- Each machine has four of these, 160 a year in all. The flange joins a short 4 inch duct collar to a flat wall or lid.
- Collar: 101.6 mm outside, 98.6 mm inside, stainless 304, standing square on the flange and concentric with it.
- Wall or lid: 1.5 to 3 mm thick, with a 92 mm port and four M4 screws on an 88 mm square, both centred on the collar.
- Neighbours: two ports lie 135 mm apart on one wall. On the lid, a pipe hole begins 90 mm from the port's centre.
- Load: the pull of a light hose pushed over the collar. Suction is 125 Pa.
- Carries air with solvent vapour at room temperature.

Solvent vapour and a welded stainless collar both point to 304. At 1.5 mm the flange matches the collar's wall, so the two weld evenly. Laser cutting gives the whole part without a tool, and it is passivated after welding.

The bore is 98.6 mm, the same as the collar's, so the collar's end stands fully on the flange and the air meets no step there. The outside is 112 mm square. That leaves 23 mm between two flanges on the wall, and the corners reach 78 mm from the centre, clear of the lid's pipe hole.

Round the bore, the narrowest band is 6.7 mm. The 92 mm port is smaller than the bore, so the wall backs this band fully. The 4.5 mm screw holes leave 7 mm between an 8 mm screw head and the collar.

CAD program (CadQuery, mm):

```python
"""Duct flange."""

import cadquery as cq

THIN = 1.5
CLEAR = {3: 3.4, 4: 4.5, 5: 5.5, 6: 6.6}
DUCT_D = 101.6
DUCT_FLANGE = 112
DUCT_PITCH = 88

result = (
    cq.Workplane("XY")
    .box(DUCT_FLANGE, DUCT_FLANGE, THIN, centered=(True, True, False))
    .edges("|Z")
    .fillet(3)
    .faces(">Z")
    .workplane(origin=(0, 0, 0))
    .hole(DUCT_D - 2 * THIN)
    .faces(">Z")
    .workplane(origin=(0, 0, 0))
    .rarray(DUCT_PITCH, DUCT_PITCH, 2, 2)
    .hole(CLEAR[4])
)
```
